This is one half of a tilting camera head for a wet, dusty mine, sealed to IP65. In mm, z counts outward from the seam along the tilt axis and x forward. On the axis it turns on a 6804 bearing (32 outside, z = 57 to 64) behind a 42 × 7 lip seal, whose outer face is at z = 83. A fixed cheek stands at z = 84, and a wall 67 behind the axis. A zoom camera's plate, with a 49 hole on the axis, seats at z = 62 on M4 screws at (−29.4, −19.1), (5.4, 35.7) and (31.8, −34.2). The window's frame seats at x = 134, centred at z = 40, with a 52 opening and four M3 at 45° on a 69 circle. A lamp with an M10 stem stands outside at x = 106. The other half brings 3 mm dowels at x = −56 and 131, M4 threads at (118, ±45), and M4 tie pillars at (−36, ±30), which end at z = 72.8. 120 a year.

Thin curved walls with many bosses inside suit investment casting in steel. Seam, front, pads and bores are then milled, so that bearing, seal and window sit true.

The form is a half drum of 60 mm radius, 7 mm clear of the wall behind, with a snout running forward to the window. Walls are 3 mm, the side 4 mm, and the front 6 mm to give the M3 screws thread. A boss inside the drum holds the bearing against a 3 mm shoulder, with the seal outside it. The boss's 47.9 mm nose passes through the camera plate's hole, and three posts take the plate's screws.

The halves meet face to face. Two dowel holes keep the bearing seats in line, and a rib thickens the rear wall for one of them. Two ears in front and two sunk screws behind pull the seam shut. Six screw holes lead through the walls into the head: the two of 4.5 mm behind, whose pillars stop 0.2 mm short of their seats, and the four M3 in front, outside the window's O-ring. Dry screws would let water in there and miss IP65, so all six go in with sealant on their threads and under their heads, renewed whenever they are drawn. The lamp has its own flat pad with a 10.5 mm hole.

The model, in build123d:

```python
"""Head shell left."""

import math
from functools import cache
from build123d import *

DRUM_R, DRUM_W, DRUM_EDGE, SNOUT_R, SNOUT_L, EYE_Y, EAR_X, EAR_Y, EAR_W, EAR_H = 60, 166, 8, 41, 134, 40, 118, 45, 11, 10
SNOUT_RIM, SNOUT_RIM_L = 5, 6
HEAD_WALL, HEAD_SIDE, HEAD_FRONT, HEAD_PAD, TIE_R, TIE_ANGLE, TIE_SEAT = 3, 4, 6, 62, 47, 140, 73
HEAD_DOWELS = [(-56, 0), (131, 0)]
HEAD_DOWEL = (3, 10)
HEAD_RIB = 7
BEZEL_PCD = 69
PORT_D = 52
HEAD_LAMP_X = 106
GEAR_SEAT = 5
GEAR_TURN = 33
PILOT_D = 48
PILOT_PLAY = 0.08
PILOT_L = 8
WORM_SCREWS = [(-35, 0), (24, -27), (8, 46)]
SEAL = (30, 42, 7)
RING_PRESS = 0.01
UP, DOWN = (Align.CENTER, Align.CENTER, Align.MIN), (Align.CENTER, Align.CENTER, Align.MAX)
PITCH = {3: 0.5, 4: 0.7, 5: 0.8, 6: 1, 8: 1.25, 10: 1.5, 12: 1.75, 16: 2}
CLEAR = {3: 3.4, 4: 4.5, 5: 5.5, 6: 6.6, 8: 9, 10: 11, 12: 13.5}
X = Vector(1, 0, 0)
Y = Vector(0, 1, 0)
Z = Vector(0, 0, 1)
CUT = Mode.SUBTRACT
LEAD_IN = 0.5


def sin(a):
    return math.sin(math.radians(a))


def cos(a):
    return math.cos(math.radians(a))


def face_at(origin, normal, x_dir=None):
    """A work plane at origin that faces along normal."""
    return Plane(origin=origin, z_dir=normal, x_dir=x_dir or (Y if abs(Vector(normal).normalized().X) > 0.9 else X))


def level(z):
    return Plane.XY.offset(z)


def at_z(spots, z):
    return [(a, b, z) for a, b in spots]


def at_x(spots, x):
    return [(x, a, b) for a, b in spots]


def ring_of(d, count, start=0, x=0, y=0):
    return [(x + d / 2 * cos(start + k * 360 / count), y + d / 2 * sin(start + k * 360 / count)) for k in range(count)]


def drill(spots, out, d, depth):
    """Round holes, from spots on a face whose normal is out."""
    with Locations(*[face_at(p, out) for p in spots]):
        Cylinder(d / 2, depth, align=DOWN, mode=CUT)


def tap(spots, out, m, depth):
    """Blind threads; the core hole goes two pitches deeper."""
    drill(spots, out, m, depth)
    drill(spots, out, round(m - PITCH[m], 1), depth + 2 * PITCH[m])


def bore(spots, out, d, depth):
    """Seats, with a lead-in."""
    drill(spots, out, d, depth)
    with Locations(*[face_at(p, out) for p in spots]):
        Cone(d / 2, d / 2 + LEAD_IN, LEAD_IN, align=DOWN, mode=CUT)


def post(spots, out, d, height):
    """Round bosses that stand on spots."""
    with Locations(*[face_at(p, out) for p in spots]):
        Cylinder(d / 2, height, align=UP)


HEAD_DRIVE = face_at((0, 0, HEAD_PAD), -Z, Vector(cos(GEAR_TURN), sin(GEAR_TURN)))
HEAD_POSTS = [tuple(HEAD_DRIVE.from_local_coords(p))[:2] for p in WORM_SCREWS]
TIES = [(TIE_R * cos(TIE_ANGLE), s * TIE_R * sin(TIE_ANGLE)) for s in (-1, 1)]
EARS = [(EAR_X, s * EAR_Y) for s in (-1, 1)]
LAMP_PAD = (DRUM_W / 2 - 9, DRUM_W / 2)


def snout_section(r, middle, skirt, x=0):
    with BuildSketch(Plane.YZ.offset(x)) as section:
        with BuildLine():
            Polyline((-r, middle), (-r, -skirt), (r, -skirt), (r, middle))
            ThreePointArc((r, middle), (0, middle + r), (-r, middle))
        make_face()
    return section.sketch


def head_form(wall, side, front, skirt):
    """Drum and snout as one solid, within so much wall."""
    with BuildPart() as form:
        post([(0, 0, -skirt)], Z, 2 * (DRUM_R - wall), DRUM_W / 2 - side + skirt)
        fillet(form.edges().sort_by(Axis.Z)[-1], DRUM_EDGE - wall)
        extrude(snout_section(SNOUT_R - wall, EYE_Y, skirt), SNOUT_L - front, dir=X)
    return form.part


@cache
def head_casting(stock=0):
    """An investment casting, with stock on its seam, front, pads and boss."""
    side = DRUM_W / 2
    with BuildPart() as room:
        add(head_form(HEAD_WALL, HEAD_SIDE, HEAD_FRONT, stock + 1))
        drill([(*HEAD_DOWELS[0], side)], Z, HEAD_RIB, side + stock + 1)  # leaves a rib for the rear dowel
    with BuildPart() as shell:
        add(head_form(0, 0, -stock, stock))
        extrude(snout_section(SNOUT_R + SNOUT_RIM, side - SNOUT_R - SNOUT_RIM, stock, SNOUT_L - SNOUT_RIM_L), SNOUT_RIM_L + stock, dir=X)
        with BuildSketch(level(-stock)), Locations((EAR_X, 0)):
            SlotCenterToCenter(2 * EAR_Y, EAR_W, rotation=90)
        extrude(amount=EAR_H + stock)
        add(room.part, mode=CUT)
        post([(0, 0, side - 1)], -Z, PILOT_D + 2, side - 1 - HEAD_PAD)
        post([(0, 0, HEAD_PAD)], -Z, PILOT_D + 2 if stock else PILOT_D - PILOT_PLAY, PILOT_L + stock)
        post(at_z(HEAD_POSTS, side - 1), -Z, 9, side - 1 - HEAD_PAD + stock)
        post(at_z(TIES, side - 1), -Z, 12, side - 1 - TIE_SEAT + stock)
        post([(HEAD_LAMP_X, 0, LAMP_PAD[0])], Z, 22, LAMP_PAD[1] - LAMP_PAD[0])
        drill([(0, 0, side)], Z, 29, side)
    return shell.part


def head_shell(ear, dowel):
    """The shells meet metal to metal, with sealant; two dowels keep their bearing seats in line."""
    side = DRUM_W / 2
    with BuildPart() as shell:
        add(head_casting())
        bore([(0, 0, side)], Z, SEAL[1], SEAL[2])
        bore([(0, 0, side - SEAL[2])], Z, 32 - RING_PRESS, side - SEAL[2] - HEAD_PAD + GEAR_SEAT)  # 6804
        tap(at_z(HEAD_POSTS, HEAD_PAD), -Z, 4, 8)
        drill(at_z(TIES, side), Z, CLEAR[4], side - TIE_SEAT)  # open into the head, so the screws get sealant
        drill(at_z(TIES, side), Z, 8, 4.5)
        drill(at_z(EARS, 0), -Z, ear, EAR_H)
        drill(at_z(HEAD_DOWELS, 0), -Z, dowel, HEAD_DOWEL[1] / 2 + 2)
        drill([(SNOUT_L, 0, EYE_Y)], X, PORT_D, HEAD_FRONT)
        drill(at_x(ring_of(BEZEL_PCD, 4, 45, 0, EYE_Y), SNOUT_L), X, 3, HEAD_FRONT)  # these too
    return shell.part


with BuildPart() as shell:
    add(head_shell(CLEAR[4], HEAD_DOWEL[0] + 0.03))
    drill([(HEAD_LAMP_X, 0, LAMP_PAD[1])], Z, 10.5, LAMP_PAD[1] - LAMP_PAD[0])

result = shell.part
```
